Design the lowest platform of a round, see-through indoor robot; we need one a year. Its upper face lies 17 mm above the floor. Positions are from the robot's centre, x along the axle, front at −y.

- Tyres, 83 mm across on 6 mm wide wheels: x = ±104.5, axle 24.5 mm above the upper face.
- Four columns with M4 studs and 4.3 mm pilots: (±122, ±53).
- Two motor brackets: M3 at x = ±48.5 and ±76.5, y = ±12; 3 mm pins, reaching 5 mm down, at (±44.5, 0) and (±80.5, 0).
- Front skid: M3 at (0, −90).
- Rear skid guide: 21.7 mm pilot, 5.5 mm deep, at (0, 100); M3 at (±15.5, 100).
- Three sensor brackets: M3 at (±12, −115.5), (±74.7, −88.9), (±91.4, −71.6).
- Battery cradle: M3 at (±39.5, 46.2) and (±39.5, 66.7).

Sensors reach 145 mm from the centre and need shielding. Each wheel pushes up with 19 N at most.

The platform has to be clear and flat, and has to hold two drives in line. I rout it from 6 mm cast acrylic: one program cuts the outline, slots and holes in one clamping, so their positions agree. Six millimetres takes the full 5 mm of the locating pins and the 5.5 mm pilot of the skid guide.

A 300 mm disc puts its rim 5 mm beyond the sensors. At the upper face each tyre is 67 mm long, so a 76 × 14 mm slot leaves about 4.5 mm at the ends and 4 mm beside the wheel.

Screw holes are 3.4 and 4.5 mm, loose enough not to wedge the acrylic. The pin holes are 3.1 mm, because they alone set the drives' direction. The guide's pilot drops into a 22 mm hole. A 0.5 mm chamfer takes the sharpness off the rim.

The part in build123d (millimetres):

```python
"""Bottom deck. Its underside is drawn at z = 0, which lies 11 mm above the floor; DECK_Z and LOWER count from the floor."""

from build123d import *

DECK_D, DECK_T, DECK_CHAMFER = 300, 6, 0.5
CLEARANCE, STOREY = 11, 51
DECK_Z = [CLEARANCE + k * (DECK_T + STOREY) for k in range(3)]  # undersides
LOWER, UPPER, ROOF = (z + DECK_T for z in DECK_Z)  # upper faces
COLUMNS = [(sx * 122, sy * 53) for sx in (1, -1) for sy in (-1, 1)]
M3_CLEAR = 3.4
M4_CLEAR = 4.5
SLOT_W = 14
LOWER_SLOT_L = 76
GEARBOX_X = 85.5
TRACK = 209
MOUNT_T = 5
MOUNT_FEET = [(x, z) for x in (-12, 12) for z in (14, 42)]  # tapped M3 in the bracket, clear in the deck
MOUNT_DOWELS = [(0, 10), (0, 46)]  # they keep the two axles in line
DOWEL_FREE_D = 3.1
RANGER_HEADINGS = (-46, 0, 46)
RANGER_R = 125
STAND_FEET = [(x, 9.5) for x in (-12, 12)]
FRONT_SKID_Y = -90
REAR_SKID_Y = 100
GUIDE_SEAT_D = 22
GUIDE_HOLES = [(x, 0) for x in (-15.5, 15.5)]  # tapped M3 in the guide, clear in the deck
PACK_L = 68
PACK_T = 20.5
CRADLE_T = 1.5
CRADLE_FRONT = 33
FOAM_SQUEEZED = 1.4
CRADLE_W = 2 * (PACK_T + FOAM_SQUEEZED + CRADLE_T)
CRADLE_Y = CRADLE_FRONT + CRADLE_W / 2
PACK_Y = [-PACK_T / 2, PACK_T / 2]
POST_D = 10
POST_GAP = 0.5
CRADLE_HOLES = [(s * (PACK_L / 2 + POST_GAP + POST_D / 2), y) for s in (1, -1) for y in PACK_Y]


def spot(place, *point):
    return (place * Pos(*point)).position


SIDES = [Rot(0, 0, a) for a in (0, 180)]  # left, right
MOUNTS = [s * Plane((GEARBOX_X + MOUNT_T, 0, LOWER), (0, -1, 0), (-1, 0, 0)).location for s in SIDES]
STANDS = [Rot(0, 0, a) * Plane((0, -RANGER_R, LOWER), (-1, 0, 0), (0, 1, 0)).location for a in RANGER_HEADINGS]
MOUNT_SCREWS = [tuple(spot(m, x, 0, z))[:2] for m in MOUNTS for x, z in MOUNT_FEET]
STAND_SCREWS = [tuple(spot(s, x, 0, z))[:2] for s in STANDS for x, z in STAND_FEET]
DOWELS = [tuple(spot(m, x, 0, z))[:2] for m in MOUNTS for x, z in MOUNT_DOWELS]
GUIDE_SCREWS = [(x, REAR_SKID_Y + y) for x, y in GUIDE_HOLES]
CRADLE_SCREWS = [(x, CRADLE_Y + y) for x, y in CRADLE_HOLES]
FOOT_SCREWS, DECK_BOLTS = MOUNT_SCREWS + GUIDE_SCREWS, STAND_SCREWS + CRADLE_SCREWS
LOWER_M3 = FOOT_SCREWS + DECK_BOLTS + [(0, FRONT_SKID_Y)]
WHEEL_SLOTS = [(s * TRACK / 2, 0) for s in (1, -1)]


def rim(deck):
    return deck.edges().filter_by(GeomType.CIRCLE).group_by(SortBy.RADIUS)[-1]


with BuildPart() as deck:
    with BuildSketch():
        Circle(DECK_D / 2)
        with Locations(*WHEEL_SLOTS):
            SlotOverall(LOWER_SLOT_L, SLOT_W, rotation=90, mode=Mode.SUBTRACT)
    extrude(amount=DECK_T)
    chamfer(rim(deck), DECK_CHAMFER)
    with Locations(*COLUMNS):
        Hole(M4_CLEAR / 2)
    with Locations(*LOWER_M3):
        Hole(M3_CLEAR / 2)
    with Locations(*DOWELS):
        Hole(DOWEL_FREE_D / 2)
    with Locations((0, REAR_SKID_Y)):
        Hole(GUIDE_SEAT_D / 2)

result = deck.part
```
